Front half of the shell round a robot's left forearm. It also holds the hand and passes on the elbow's torque. Datum: the elbow axis, the forearm's centreline, and the seam with the rear half.

- Elbow servo: 20.1 mm wide, it reaches 29.8 mm towards the hand and 21 in front of the seam, and its 20 mm horn reaches 25.5. It carries a 1.5 mm plate, 21 to 22.5 mm in front of the seam, with two 5.0 mm holes 35.5 mm from the elbow, 6 mm inward and 12.5 outward.
- Finger piece: two tenons, 3.4 x 6 x 4 mm, 12 mm outward, at 57 and 81 mm, with shoulders 13.5 mm in front of the seam.
- Rear half: screw holes 13.5 mm outward at 46 mm, and 17.6 outward at 71.
- Thumb: reaches 10 mm in front of the seam and swings out of the inner side by 70 degrees.
- Upper arm: turns 90 degrees each way over the elbow, from 25.5 mm in front of the seam; between 12.5 and 19 mm from the elbow axis its plate steps down to 21.
- Torque: 1.67 N m at stall, shared with the rear half.
- 2,000 a year.

This shell is structure as well as cover. Half the stall torque, 0.84 N m, reaches it through two pegs 18.5 mm apart: 45 N each. On a peg of 4.9 mm in 1.5 mm of plate that is 45 / 7.35 = 6 MPa, which ABS bears. The pegs stand on thicker posts that rest on the plate, and are cored so that they sink less outside. At the wall they are still rings 2.0 mm thick on 1.5, so they leave a faint mark, and the front face needs a fine grain to hide it.

Two ribbed sockets, 3.5 x 6.1 mm, take the finger tenons with 0.1 mm of play and a flared mouth. Closing the two halves therefore locks the hand.

The wall is 1.5 mm. The inner side is cut open to 17 mm from the seam, 7 mm more than the thumb needs. Towards the elbow the face slopes down from 28 mm to about 17, so that the upper arm passes over it. Two bosses at the seam take 2.2 mm tapping screws from behind, so none shows in front. Cores that ended 18.7 mm from the seam, 11 times the screws' 1.7 mm pilot, would stop 7.8 mm short of the wall and leave solid stubs nearly 5 mm thick that sink the front face. The cores therefore run on to the wall, 26.5 mm deep. A pin 1.8 mm wide would bend at that length, so each core is 2.6 mm wide for its first 8 mm and 1.8 from there on. The screws must be 16 mm long: less 1.5 mm of rear half and the 8 mm of wide bore, they still bite 6.5 mm, where 9.5 mm ones would not bite at all. At the wall these bosses remain rings 1.8 mm thick, and the grain must hide their mark too. Pegs, sockets and bosses all point the way the mould opens.

The part in build123d (millimetres):

```python
"""Left front forearm."""

import math
from functools import cache
from build123d import *

FOREARM = 66
SHEET = 1.5
WALL = 1.5
SMALL_PILOT = 1.7
SMALL_CLEAR = 2.5
LARGE_PILOT = 2.3
TIE_SLOT = (1.6, 3.2)
DRAFT = math.tan(math.radians(1))
CASE_Z = 21
EAR_Z, EAR_T, EAR_HOLES = -10.5, 2, [(0, -8.5), (0, 19.5)]
FOREARM_TIE_Y = 30
PLATE_Y = CASE_Z + SHEET
FOREARM_PLAN = [(-13, -2, 2), (14.5, -2, 2), (26.5, 83, 4), (8.5, 99, 2), (5, 81, 3), (-13, 79.5, 8)]
FOREARM_Z, FOREARM_SKIRT, FOREARM_SCREWS = 28.5, 17, [(13.5, 46), (17.6, 71)]
FOREARM_PEGS, FOREARM_PEG_D, PEG_PLAY, GRIP_LEAD_Y = [(-6, 35.5), (12.5, 35.5)], 5, 0.1, 54
SCREW_BORE, SCREW_FREE = 2.6, 8  # the wide part of the screw bosses' cores: width and depth, for screws 2.2 x 16
KNUCKLE_HOLE = (22, 83)
DOT_D = 2
GRIP_Z = 6.5  # the grip horn's face
FINGER_T = 3.4
FINGER_W = 7
FINGER_PITCH = 10
FINGER_TENONS = [(12, 57), (12, 81)]
TENON_W = 6
PALM_W = 2 * FINGER_PITCH + FINGER_W


def moved_in(corners, inset):
    """Corners (x, y, radius) of an anticlockwise outline, with its sides moved inward; inset may list one value a side."""
    count, out = len(corners), []
    insets = inset if isinstance(inset, (list, tuple)) else [inset] * count
    for k, (x, y, radius) in enumerate(corners):
        here = Vector(x, y)
        a, b = (here - Vector(*corners[k - 1][:2])).normalized(), (Vector(*corners[(k + 1) % count][:2]) - here).normalized()
        turn = a.cross(b).Z
        spot = here + (b * insets[k - 1] - a * insets[k]) / turn
        out.append((spot.X, spot.Y, radius and max(radius - math.copysign(1, turn) * min(insets[k - 1], insets[k], key=abs), 0.3)))
    return out


def outline(corners, inset=0):
    """A face with straight sides and rounded corners (x, y, radius)."""
    corners = moved_in(corners, inset) if inset else corners
    arcs, edges = [], []
    for k, (x, y, radius) in enumerate(corners):
        here = Vector(x, y)
        a, b = ((Vector(*corners[i % len(corners)][:2]) - here).normalized() for i in (k - 1, k + 1))
        half = math.radians(a.get_angle(b)) / 2
        arcs.append((here + a * radius / math.tan(half), here + (a + b).normalized() * radius * (1 / math.sin(half) - 1), here + b * radius / math.tan(half)))
    for arc, following in zip(arcs, arcs[1:] + arcs[:1]):
        if (arc[0] - arc[2]).length > 1e-6:
            edges.append(Edge.make_three_point_arc(*arc))
        if (arc[2] - following[0]).length > 1e-6:
            edges.append(Edge.make_line(arc[2], following[0]))
    face = Face(Wire(edges))
    return face if face.normal_at().Z > 0 else -face


def box(x0, y0, x1, y1, radius=0):
    return [(x0, y0, radius), (x1, y0, radius), (x1, y1, radius), (x0, y1, radius)]


def centred(x, y, across_x, across_y, radius=0):
    return box(x - across_x / 2, y - across_y / 2, x + across_x / 2, y + across_y / 2, radius)


def tiers(*levels):
    """A faceted solid through outlines at rising heights: (z, corners, inset)."""
    return Solid.make_loft([Pos(0, 0, z) * outline(corners, inset).outer_wire() for z, corners, inset in levels], ruled=True)


def drafted(corners, z0, z1, degrees=1):
    """A prism that has the outline at z0 and narrows toward z1."""
    return tiers((z0, corners, 0), (z1, corners, abs(z1 - z0) * math.tan(math.radians(degrees))))


def across(corners, inset=0, half=120):
    """A side view (y, z, radius) drawn out along x."""
    return Solid.extrude(Plane.YZ.offset(-half) * outline(corners, inset), (2 * half, 0, 0))


def posts(spots, d, z0, z1, slope=DRAFT):
    """Drafted round posts, d across at z0 and widening up to z1."""
    return [Solid.make_cone(d / 2, d / 2 + (z1 - z0) * slope, z1 - z0, Plane((x, y, z0))) for x, y in spots]


def pins(spots, d, z0, z1):
    return [Solid.make_cylinder(d / 2, z1 - z0, Plane((x, y, z0))) for x, y in spots]


def add_bosses(spots, seat, form, pilot):
    """Screw bosses that hang from a shell's inside down to z = seat, cored for 11 pilot widths, or up to the wall where that is nearer."""
    add([post & form(WALL / 2) for post in posts(spots, pilot + (3.5 if pilot == LARGE_PILOT else 2.6), seat, seat + 45, 0.7 * DRAFT)])
    add([pin & form(WALL) for pin in posts(spots, pilot + 0.1, seat, seat + 11 * pilot, -0.7 * DRAFT)], mode=Mode.SUBTRACT)
    add(posts(spots, pilot + 0.7, seat, seat + 0.4, -1), mode=Mode.SUBTRACT)


def add_wells(spots, seat, within, clear):
    """Sunk screw seats, open to the outside, whose floors lie on z = seat."""
    add([post & within for post in posts(spots, clear + 4.6, seat, seat + 60)])
    add(posts(spots, clear + 2.4 + 0.4 * (clear > 3), seat + WALL, seat + 60), mode=Mode.SUBTRACT)
    add(pins(spots, clear, seat, seat + WALL), mode=Mode.SUBTRACT)


def window(plane, corners, reach=80):
    extrude(plane * outline(corners), reach, both=True, mode=Mode.SUBTRACT)


@cache
def forearm_form(inset):
    """The face dives under the upper arm at the elbow, and falls toward the knuckles."""
    side = [(-6, -9, 0), (104, -9, 0), (104, 20, 0), (79, FOREARM_Z - 0.5, 12), (27, FOREARM_Z - 0.5, 6), (-6, 15.6, 0)]
    with BuildPart() as form:
        add(tiers((-inset, FOREARM_PLAN, inset), (FOREARM_Z, FOREARM_PLAN, inset + FOREARM_Z * DRAFT)))
        add(across(side, inset), mode=Mode.INTERSECT)
        bevel = Plane((14.5, -2, 23.5), z_dir=(1, -12 / 85, 1))
        split(bisect_by=bevel.offset(-inset), keep=Keep.BOTTOM)
    return form.part


@cache
def forearm_trim(rear):
    """Opens the inner side for the thumb and the lead, and the top for the elbow."""
    notch = [(4.2, 16.6, 0.5), (4.2, 23.5, 1), (-4.2, 23.5, 1), (-4.2, 20.2, 0.5)] if rear else []
    elbow = [(-30, -20, 0), (11.3, -20, 0), (11.3, 13.6, 1), *notch, (-30, 31.3, 0)]
    with BuildPart() as trim:
        add(drafted([(-30, -20, 0), (9, -20, 0), (15.5, 115, 0), (-30, 115, 0)], -1, FOREARM_SKIRT, 3))
        add(tiers((-1, elbow, -0.4), (FOREARM_Z + 1, elbow, 0.15)))
        if rear:
            add(drafted(box(-30, GRIP_LEAD_Y - 4, -7, GRIP_LEAD_Y + 4, 2), -1, FOREARM_Z + 1))
    return trim.part


GRIP_EARS = [(x, FOREARM - y) for x, y in EAR_HOLES]


def forearm_shell(rear):
    within, room, mouth = forearm_form(WALL / 2), forearm_form(WALL), PALM_W / 2
    with BuildPart() as part:
        add(forearm_form(0))
        add(room, mode=Mode.SUBTRACT)
        add(forearm_trim(rear), mode=Mode.SUBTRACT)
        for x, y in FINGER_TENONS:
            mortise = centred(x, y, FINGER_T + PEG_PLAY, TENON_W + PEG_PLAY)
            add(drafted(moved_in(mortise, -1.1), mouth, FOREARM_Z, -0.6) & within)
            add(drafted(box(x + 2, y - 0.5, 30, y + 0.5), mouth + 1, FOREARM_Z, -0.7) & within)
            add([drafted(mortise, mouth, FOREARM_Z, 0.6) & room, tiers((mouth, mortise, -0.3), (mouth + 0.4, mortise, 0.1))], mode=Mode.SUBTRACT)
        add([post & within for post in posts(FOREARM_PEGS, FOREARM_PEG_D + 1.2, PLATE_Y, FOREARM_Z)])
        add(pins(FOREARM_PEGS, FOREARM_PEG_D - PEG_PLAY, CASE_Z, PLATE_Y) + posts(FOREARM_PEGS, FOREARM_PEG_D - PEG_PLAY - 0.8, CASE_Z - 0.8, CASE_Z, 0.5))
        add([pin & room for pin in posts(FOREARM_PEGS, 2.6, CASE_Z - 1, FOREARM_Z, -DRAFT)], mode=Mode.SUBTRACT)
        if rear:
            add_wells(FOREARM_SCREWS, 0, within, SMALL_CLEAR)
            add_bosses(GRIP_EARS, EAR_T - EAR_Z - GRIP_Z, forearm_form, SMALL_PILOT)
            for s in (-1, 1):  # leaves a bridge for the loom's tie
                window(Plane.XY.offset(FOREARM_Z - 1), centred(s * 2.8, FOREARM_TIE_Y, *TIE_SLOT, 0.5), 2)
        else:
            add_bosses(FOREARM_SCREWS, 0, forearm_form, SMALL_PILOT)
            # stepped cores, whose pins are stiff enough to reach the wall; the screws pass freely through the wide part
            add(posts(FOREARM_SCREWS, SCREW_BORE, 0, SCREW_FREE, -0.7 * DRAFT), mode=Mode.SUBTRACT)
            add([pin & room for pin in posts(FOREARM_SCREWS, SMALL_PILOT + 0.1, SCREW_FREE, FOREARM_Z, -0.7 * DRAFT)], mode=Mode.SUBTRACT)
            add(pins([KNUCKLE_HOLE], DOT_D, FOREARM_SKIRT, FOREARM_Z), mode=Mode.SUBTRACT)
    return part.part


piece = forearm_shell(False)

with BuildPart() as other:
    add(piece)
    mirror(about=Plane.YZ, mode=Mode.REPLACE)

result = other.part
```
